Main body of an air-cooled dry scroll pump: vacuum room in front, motor behind. Datum: front joint on the shaft axis; x rearward, y away from the operator, z up; mm.

- Fixed scroll: spigot 214; four M6, radius 113, 35° either side of top and bottom; 4 mm dowel on the same radius, 20° from the bottom, away from the operator.
- Moving parts sweep diameter 212 to x 36, 178 to x 42, 172 to x 50.
- Bearings: 62 × 16 from x 109; 62 × 25.4 ending at x 202.3, taking 1,200 N forward. Loads rotate; seats run 50 K warm.
- Bellows flange: x 186, bore 78, outside 136, six M5 on radius 46.5, put in from the motor side, 4 mm dowel on the same radius at the top, O-ring 114 × 3.
- Stator: 125 × 40 from x 226; its plug needs 18 mm, downward, at x 212.5; M6 set screw from below at x 256.
- Fan: its plug needs 12 mm, forward, at y -40, z -124.
- End cover: x 285, three M5, radius 68.5, one at bottom.
- Inlet: M26 × 1.5, upward, (85,-55,98).
- Drive underneath: x 53 to 201, z -150 to -93, keypad toward the operator, fins away; four M4, x 47 and 207, y ±75, z -93.
- Earth: M4 on a toe at x 232, y -86, and M4 from below at (211,30,-75.5). Thermistor: M4 from below at (211,-30,-75.5).
- Bench: z -160, under feet 3.5 high; M8 bolts 120 × 220.
- Hoist: 260 N.
- 4,000 yearly.

Two bearings, a scroll register and a motor bore must share one axis, so I make them one casting. A356 in a permanent die suits 4,000 a year and gives a sound vacuum wall. Slides draw the front and rear rooms along the shaft; turned faces carry 1.5 mm of stock.

The bearing seats are bored 61.96 mm. At 50 K warmer, aluminium gains about 0.03 mm on a 62 mm steel ring, so the 0.04 mm interference still holds it against the turning load. The front bearing sits in the tip of a hub, about 72 mm across there; the hub's 78 mm root centres the bellows flange.

Below, the vacuum room has a flat floor 87.5 mm under the axis at its front edge. It rises 1.4 mm toward the rear for draft, until it meets the room's round wall at x 110, and stays 1.3 mm clear of the 172 mm sweep. A wall of 5 mm or more separates it from the drive.

Eight pairs of fins at 17.5 mm pitch run along the body in the cooling air. The toes have open slots, which leave the bolts some play along the pump.

The part in build123d (millimetres):

```python
"""Housing. Here x runs forward and the front joint is at x = 6, so the brief's x is 6 - x; y and z are the brief's."""

from functools import cache
from math import cos, radians, sin, sqrt, tan
from build123d import *

AXIS = 160  # the shaft above the floor
JOINT, REAR = 6, -279  # the housing's two faces
FLANGE_R, BARREL_R, SPIGOT_R, SCREW_R = 120.5, 74.5, 107, 113
STOCK, DRAFT = 1.5, 1.5  # on castings
CONE = [(-195, BARREL_R), (-150, 80.5), (-114, 90.5), (-77, 101.5), (-34, 113), (JOINT + STOCK, FLANGE_R)]
ROOM = [(-150, 74), (-114, 83), (-77, 94.5), (-45, 102.5), (-31, 104.5)]
FIN_PITCH, FIN_ROOT, FIN_DRAFT, DECK = 17.5, 4.2, 1.2, 75.7
FIN_WAVE = [(REAR - STOCK, 104), (-240, 98), (-200, 95.5), (-163, 99), (-124, 112), (-87, 121), (-45, 121), (-3, 117.5)]  # the tips' radius
FIN_NOTCH = [(REAR - STOCK, 100), (-255, 100), (-234, 95), (-212, 86), (-189, 96)]
LUG_R, LUG_Z, LUG_END, EAR_R, EAR = 19, 76, -231, 11.5, (89, -52.5)
EYE_X, EYE_Z, INLET = -119, 104.5, (-79, -55, 98)
SOLE, LEGS, LEG_Y, BASE_WALL = 3.5 - AXIS, (-217, -21), 94.5, 6
TOES = (-235, 0)
SLOT_Y = 60
SLOT_W = 9
TOE_T = (15, 11.5)
EARTH_AT = (-226, -86)
BULKHEAD, HUB_END, HUB_R = (-196, -180), -103, 39
HOLLOW_H, LEAD_HOLE, LEAD_HOLE_D, FAN_HOLE = 81, -206.5, 18, (-40, -124)  # the holes pass the plugs of stator and fan
LEVER_W, LEVER_GAP, LEVER_R = 12, 3, 112  # two slots in the joint, to lever the fixed scroll off
BEARINGS = {7205: (25, 33.6, 52, 15), 3305: (25, 36.8, 62, 25.4), 6206: (30, 40.2, 62, 16)}
TIGHT = 0.04
NIP = 0.3
SEAT_R = (BEARINGS[6206][2] - TIGHT) / 2
THROW = 6
GLAND_W = 4
GLAND_H = 2.3
SEAL_R = 57
FRONT_BEARING = HUB_END - BEARINGS[6206][3]
REAR_BEARING = BULKHEAD[0] - NIP
REAR_SEAT = REAR_BEARING + BEARINGS[3305][3]
STACK = -260
STACK_L = 40
STATOR_R = 62.5
STATOR_LOCK = STACK + 10
REAR_RING = (68, 6)
FRONT_RING = (80, 4)
ROOM_FLOOR = -(FRONT_RING[0] + THROW + 1.5)  # the vacuum room's flat floor lies clear of the front flange's orbit
PORT_D = 26
PORT_PITCH = 1.5
PORT_L = 14
PORT_GLAND = (32.4, 1.9)
PORT_CLEAR = (26.4, 3)  # a counterbore for the plain collar under the inlet fitting's shoulder
DRIVE = (-121, 0, 10)
CASE_X = 74
CASE_H = 56
CASE_EARS, LID_T = [(x, y) for x in (-80, 80) for y in (-75, 75)], 0.8


def polar(r, angle, centre=(0, 0)):
    return centre[0] + r * cos(radians(angle)), centre[1] + r * sin(radians(angle))


def bolt_circle(r, count, start=0):
    return [polar(r, start + 360 * k / count) for k in range(count)]


def slope(length, angle=DRAFT):
    return length * tan(radians(angle))


def across(x):
    """The plane square to the shaft at station x; on it, a point is (y, z)."""
    return Plane.YZ.offset(x)


SCROLL_SCREWS = [polar(SCREW_R, a) for a in (55, 125, 235, 305)]
COVER_SCREWS = bolt_circle(68.5, 3, 30)
REAR_SCREWS = bolt_circle(46.5, 6)
SCROLL_DOWEL = polar(SCREW_R, 290)
REAR_DOWEL = polar(46.5, 90)
PITCHES = {3: 0.5, 4: 0.7, 5: 0.8, 6: 1, 8: 1.25}


def turned(profile, axis=Axis.Z):
    """A solid of revolution: (r, z) points about Z, or (r, x) points about X."""
    with BuildPart() as part:
        with BuildSketch(Plane.XZ if axis == Axis.Z else Plane.YX):
            with BuildLine():
                Polyline(profile, close=True)
            make_face()
        revolve(axis=axis)
    return part.part


def tube(bore, outside, z0, z1):
    return turned([(bore / 2, z0), (outside / 2, z0), (outside / 2, z1), (bore / 2, z1)])


def peg(plane, at, r, length, angle=DRAFT):
    """A drafted boss or core pin that narrows from the plane along its normal."""
    return plane.location * Pos(*at) * turned([(0, 0), (r, 0), (r - slope(abs(length), angle), length), (0, length)])


def hole(at, along, d, depth, tap=0, ream=False, sink=0):
    """A drilled hole; tap is the depth of its thread, sink the diameter of its countersink."""
    return {"at": tuple(at), "along": tuple(along), "d": d, "depth": depth, "tap": tap, "ream": ream, "sink": sink}


def drilled(holes):
    """What the drills, taps and reamers take out."""
    cuts = []
    for h in holes:
        r, core = h["d"] / 2, (h["d"] - PITCHES[h["d"]] if h["tap"] else h["d"]) / 2
        thread = [(r, h["tap"]), (core, h["tap"])] if h["tap"] else []
        mouth = [(h["sink"] / 2 + 0.5, -0.5), (r, h["sink"] / 2 - r)] if h["sink"] else [(r, -0.5)]
        cuts.append(Plane(h["at"], z_dir=h["along"]).location * turned([(0, -0.5), *mouth, *thread, (core, h["depth"]), (0, h["depth"] + 0.6 * core)]))
    return cuts


def port_cut(depth):
    """A threaded port with its O-ring recess, down from z = 0."""
    r, core, gland, clear = PORT_D / 2, (PORT_D - PORT_PITCH) / 2, PORT_GLAND[0] / 2, PORT_CLEAR[0] / 2
    return turned([(0, 1), (gland, 1), (gland, -PORT_GLAND[1]), (clear, -PORT_GLAND[1]), (clear, -PORT_CLEAR[1]), (r, -PORT_CLEAR[1]),
                   (r, -PORT_L - 1), (core, -PORT_L - 1), (core, -depth), (0, -depth)])


def tapered(face, x0, x1):
    """A (y, z) outline between two stations, its ends drafted away from the housing's parting."""
    lean = slope(110)
    with BuildPart() as part:
        extrude(across(x0 - 5) * face, x1 - x0 + 10, dir=(1, 0, 0))
        with BuildSketch():
            Polygon((x0 - lean, 0), (x0, -110), (x1, -110), (x1 + lean, 0), (x1, 110), (x0, 110), align=None)
        extrude(amount=200, both=True, mode=Mode.INTERSECT)
    return part.part


def housing_fin(level):
    """One pair of wavy fins, right through the barrel. The top one is the deck; the lowest has a finger notch."""
    z = level * FIN_PITCH
    wave = [(x, sqrt(r * r - z * z)) for x, r in (FIN_WAVE if level > -3 else FIN_NOTCH + FIN_WAVE[3:])]
    edge = FIN_ROOT - slope(130, FIN_DRAFT)
    with BuildPart() as fin:
        with BuildSketch(Plane.XY.offset(z)):
            with BuildLine():
                Spline(wave)
                mirror(about=Plane.XZ)
                for x, y in (wave[0], wave[-1]):
                    Line((x, -y), (x, y))
            make_face()
        extrude(amount=7, both=True)
        with BuildSketch(across(REAR - 5)):
            Polygon((0, DECK if level == 4 else z + FIN_ROOT), (-130, z + edge), (-130, z - edge), (0, z - FIN_ROOT), (130, z - edge), (130, z + edge), align=None)
        extrude(amount=-REAR + 10, mode=Mode.INTERSECT)
        fillet(fin.edges().filter_by(GeomType.LINE, reverse=True), 1.4)
    return fin.part


@cache
def housing_barrel():
    """Motor barrel and cone, flat underneath where the drive sits."""
    roof = DRIVE[2] + CASE_H + 1.5 - AXIS
    with BuildPart() as barrel:
        with BuildSketch():
            with BuildLine():
                Spline(CONE, tangents=((1, 0), (1, 0.15)))
                Polyline(CONE[-1], (CONE[-1][0], 0), (REAR - STOCK, 0), (REAR - STOCK, BARREL_R), CONE[0])
            make_face()
        revolve(axis=Axis.X)
        with BuildSketch(Plane.XZ):
            Polygon((LEGS[0], roof), (LEGS[0], roof - 40), (-42, roof - 40), (-44, roof), align=None)
        extrude(amount=100, both=True, mode=Mode.SUBTRACT)
    return barrel.part


def housing_base():
    """Shoulders, legs, slotted toes and the duct for the motor leads."""
    with BuildSketch() as shoulder:
        with BuildLine():
            Polyline((0, -63), (91, -69.5))
            ThreePointArc((91, -69.5), (103.5, -84), (LEG_Y + 0.5, -99))
            Polyline((LEG_Y + 0.5, -99), (0, -102))
            mirror(about=Plane.YZ)
        make_face()
    with BuildSketch() as duct:
        Polygon((0, -80), (-47.5, -82), (-47.5, SOLE), (47.5, SOLE), (47.5, -82), align=None)
        fillet(duct.vertices().filter_by_position(Axis.Y, -83, -81), 6)
    with BuildSketch() as toe:
        Polygon((0, SOLE + TOE_T[0]), (-LEG_Y, SOLE + TOE_T[1]), (-LEG_Y, SOLE), (LEG_Y, SOLE), (LEG_Y, SOLE + TOE_T[1]), align=None)
    with BuildPart() as toes:
        add(tapered(toe.face(), *TOES))
        chamfer(toes.edges().filter_by(Axis.Z).filter_by(lambda e: abs(e.center().Y) > 1), 9)
    with BuildSketch() as legs:
        Polygon((-LEG_Y, SOLE), (LEG_Y, SOLE), (LEG_Y, -95), (-LEG_Y, -95), align=None)
    with BuildPart() as base:
        add([tapered(legs.face(), *LEGS), toes.part, tapered(shoulder.face(), LEGS[0] - 2, LEGS[1] + 9), tapered(duct.face(), LEGS[0] - 12, LEGS[0] + 5)])
        with BuildSketch(Plane.XY.offset(SOLE)):
            Polygon((LEGS[0], 6.5), (TOES[0] - 6, 5), (TOES[0] - 7, 0), (TOES[0] - 6, -5), (LEGS[0], -6.5), align=None)
        extrude(amount=85)
    return base.part


@cache
def housing_outside():
    with BuildSketch() as ears:
        with BuildLine():
            ThreePointArc((EAR[0], EAR[1] + EAR_R), (EAR[0] + EAR_R, EAR[1]), (EAR[0], EAR[1] - EAR_R))
            Line((0, EAR[1] + EAR_R + 2), (EAR[0], EAR[1] + EAR_R))
            Line((0, EAR[1] - EAR_R - 3), (EAR[0], EAR[1] - EAR_R))
            mirror(about=Plane.YZ)
        make_face()
    with BuildPart() as lug:
        with BuildSketch(across(REAR - STOCK)):
            with BuildLine():
                ThreePointArc(polar(LUG_R, 10, (0, LUG_Z)), (0, LUG_Z + LUG_R), polar(LUG_R, 170, (0, LUG_Z)))
                Polyline(polar(LUG_R, 170, (0, LUG_Z)), (-LUG_R - 1.5, 68), (LUG_R + 1.5, 68), polar(LUG_R, 10, (0, LUG_Z)))
            make_face()
        extrude(amount=60)
        split(bisect_by=Plane((LUG_END, 0, LUG_Z), z_dir=(1, 0, 0.12)), keep=Keep.BOTTOM)
        fillet(lug.faces().sort_by(Axis.X)[-1].edges().filter_by_position(Axis.Z, 69, 100), 2)
    with BuildPart() as body:
        add([housing_fin(level) for level in range(-3, 5)])
        with BuildSketch(Plane.XY.offset(DECK - 2.4)):  # the deck's two sunk panels
            with Locations((-203, 39), (-203, -39)):
                SlotOverall(128, 22)
        extrude(amount=5, taper=-20, mode=Mode.SUBTRACT)
        add(housing_barrel())
        add([housing_base(), lug.part, tapered(ears.face(), REAR - 5, REAR + 9), tapered(ears.face(), -240, -234)])
        add(Pos(EYE_X, 0) * turned([(0, 72), (27, 72), (11.2, EYE_Z + 1.1), (0, EYE_Z + 1.1)]))
        fillet(body.edges(Select.NEW), 12)
        with BuildSketch(Plane.XZ.offset(-INLET[1])):  # the inlet's boss flares into the deck
            x = INLET[0]
            with BuildLine():
                Polyline((x + 22.8, 79), (x + 22, INLET[2] + 1), (x, INLET[2] + 1), (x, 69), (x + 30.5, 69), (x + 30.5, 71))
                RadiusArc((x + 30.5, 71), (x + 22.8, 79), 8.5)
            make_face()
        revolve(axis=Axis(INLET, (0, 0, 1)))
        for side in (-1, 1):
            with BuildSketch(Plane((JOINT, side * LEVER_R, 0), (1, 0, 0), (0, side, 0))):
                Rectangle(2 * LEVER_GAP, LEVER_W)
            extrude(amount=12, taper=-DRAFT, mode=Mode.SUBTRACT)
        split(bisect_by=across(REAR - STOCK))
    return body.part


@cache
def housing_cores():
    """The rooms that slides form: vacuum room, motor room and the hollow over the drive"""
    face, hub, wall = BULKHEAD[1] + STOCK, HUB_END + STOCK, BULKHEAD[0] - STOCK
    with BuildPart() as vacuum:
        add(turned([(0, -150), (25, -150), (26, FRONT_BEARING + STOCK), (SEAT_R - 2, FRONT_BEARING + STOCK), (SEAT_R - 1.5, hub), (HUB_R - 3, hub), (HUB_R - 1.5, face + 10), (HUB_R + 1.2, face + 7), (HUB_R + 1.6, face), (70.5, face),
                    *[(r, x) for x, r in ROOM], (SPIGOT_R - 1.2, JOINT + 5), (0, JOINT + 5)], Axis.X))
        with BuildSketch(Plane.XZ):
            Polygon((-130, ROOM_FLOOR + 2), (-130, ROOM_FLOOR - 40), (-35, ROOM_FLOOR - 40), (-36, ROOM_FLOOR), align=None)
        extrude(amount=100, both=True, mode=Mode.SUBTRACT)
    with BuildPart() as motor:
        add(turned([(0, -150), (25, -150), (26, REAR_SEAT - STOCK), (SEAT_R - 2.2, REAR_SEAT - STOCK), (SEAT_R - 1.5, wall), (59.5, wall), (61.5, REAR - 5), (0, REAR - 5)], Axis.X))
        add(peg(across(REAR - 5), (0, LUG_Z + 3), 10.5, 46))
    with BuildPart() as hollow:
        with BuildSketch(Plane.XY.offset(SOLE - 1)):
            with Locations((sum(LEGS) / 2, 0)):
                RectangleRounded(LEGS[1] - LEGS[0] - 2 * BASE_WALL + 3, 2 * (LEG_Y - BASE_WALL) + 2, 4)
        extrude(amount=HOLLOW_H + 1, taper=1)
        add(housing_barrel(), mode=Mode.SUBTRACT)
        top = DRIVE[2] + CASE_H - AXIS
        add([peg(Plane.XY.offset(top + 22), (DRIVE[0] + x * 1.01, y), 8.5, LID_T - 22) for x, y in CASE_EARS], mode=Mode.SUBTRACT)
        for y, z, depth in ((-80, top - 5.5, 40), (120, top + 1.5, 40)):  # windows for keypad and fins
            with BuildSketch(Plane.XZ.offset(-y)):
                with Locations((DRIVE[0], SOLE - 1)):
                    Trapezoid(2 * CASE_X + 4, z - SOLE + 1, 89, align=(Align.CENTER, Align.MIN))
            extrude(amount=depth)
        with BuildSketch(Plane.XY.offset(SOLE - 1)):
            with Locations((LEGS[0] + 3, 0)):
                RectangleRounded(22, 84, 4)
        extrude(amount=69, taper=1)
        add(peg(Plane.XY.offset(SOLE - 1), (LEAD_HOLE, 0), LEAD_HOLE_D / 2 + 3.5, HOLLOW_H + 1, 1))  # a seat for the lead sleeve
        with BuildSketch(Plane.XY.offset(SOLE - 1)):
            with Locations([(x, y) for x in (TOES[0] - 3, TOES[1] + 3) for y in (-SLOT_Y, SLOT_Y)]):
                SlotOverall(32, SLOT_W + 0.6)
        extrude(amount=17, taper=1)
    return vacuum.part, motor.part, hollow.part


def ring(r0, r1, x0, x1):
    return [(r0, x0), (r1, x0), (r1, x1), (r0, x1)]


FRONT_TURNING = [  # (r, x) outlines of what is turned away from each end
    ring(0, 125, JOINT, JOINT + 3),
    [(0, -31), (SPIGOT_R, -31), (SPIGOT_R, JOINT - 2.5), (SPIGOT_R + 0.9, JOINT), (0, JOINT)],
    ring(0, 45, HUB_END, HUB_END + 3),
    ring(HUB_R, REAR_RING[0] + 1, BULKHEAD[1], HUB_END),
    ring(SEAL_R, SEAL_R + GLAND_W, BULKHEAD[1] - GLAND_H, BULKHEAD[1]),
    [(0, FRONT_BEARING), (SEAT_R, FRONT_BEARING), (SEAT_R, HUB_END - 1), (SEAT_R + 0.5, HUB_END), (0, HUB_END)]]
REAR_TURNING = [
    ring(0, 125, REAR - 3, REAR),
    [(0, REAR), (STATOR_R + 0.5, REAR), (STATOR_R + 0.5, STACK - 3), (STATOR_R, STACK - 1), (STATOR_R, STACK + STACK_L), (0, STACK + STACK_L)],
    ring(0, 56, BULKHEAD[0] - 3, BULKHEAD[0]),
    [(0, REAR_SEAT), (SEAT_R, REAR_SEAT), (SEAT_R, BULKHEAD[0] + 1), (SEAT_R + 0.5, BULKHEAD[0]), (0, BULKHEAD[0])]]
TOE_FALL = (TOE_T[0] - TOE_T[1]) / LEG_Y
EARTH = Plane((*EARTH_AT, SOLE + TOE_T[0] + TOE_FALL * EARTH_AT[1]), (1, 0, 0), (0, -TOE_FALL, 1))  # on the rear toe's drafted top
BOND, SENSOR = [Plane((LEGS[0] + 12, y, SOLE + HOLLOW_H), (0, -1, 0), (0, 0, -1)) for y in (30, -30)]  # the housing's own earth stud, and its thermistor
HOUSING_HOLES = [
    *[hole((JOINT, *p), (-1, 0, 0), 6, 18, 15) for p in SCROLL_SCREWS], hole((JOINT, *SCROLL_DOWEL), (-1, 0, 0), 4, 9, ream=True),
    *[hole((REAR, *p), (1, 0, 0), 5, 15, 12) for p in COVER_SCREWS],
    *[hole((BULKHEAD[0], *p), (1, 0, 0), 5.5, 17) for p in REAR_SCREWS], hole((BULKHEAD[0], *REAR_DOWEL), (1, 0, 0), 4, 18, ream=True),
    *[hole((DRIVE[0] + x, y, DRIVE[2] + CASE_H + LID_T - AXIS), (0, 0, 1), 4, 11, 9) for x, y in CASE_EARS],
    hole((LEAD_HOLE, 0, SOLE + HOLLOW_H), (0, 0, 1), LEAD_HOLE_D, 17), hole((LEGS[1] + 2, *FAN_HOLE), (-1, 0, 0), 12, 10),
    hole(EARTH.offset(-12).origin, EARTH.z_dir, 4, 16, 14), *[hole(stud.origin, (0, 0, 1), 4, 11, 9) for stud in (BOND, SENSOR)], hole((STATOR_LOCK, 0, -BARREL_R), (0, 0, 1), 6, 17, 15)]
EYE_HOLE = hole((EYE_X, 0, EYE_Z), (0, 0, -1), 8, 16.5, 14.5)
INLET_DEPTH = 38

with BuildPart() as housing:
    add(housing_outside())
    add(list(housing_cores()), mode=Mode.SUBTRACT)
    add([turned(cut, Axis.X) for cut in FRONT_TURNING + REAR_TURNING], mode=Mode.SUBTRACT)
    add([Pos(*INLET) * tube(0, 46, 0, 2), Pos(EYE_X, 0, EYE_Z) * tube(0, 26, 0, 2)], mode=Mode.SUBTRACT)
    add([Pos(*INLET) * port_cut(INLET_DEPTH), *drilled([*HOUSING_HOLES, EYE_HOLE])], mode=Mode.SUBTRACT)

result = housing.part
```
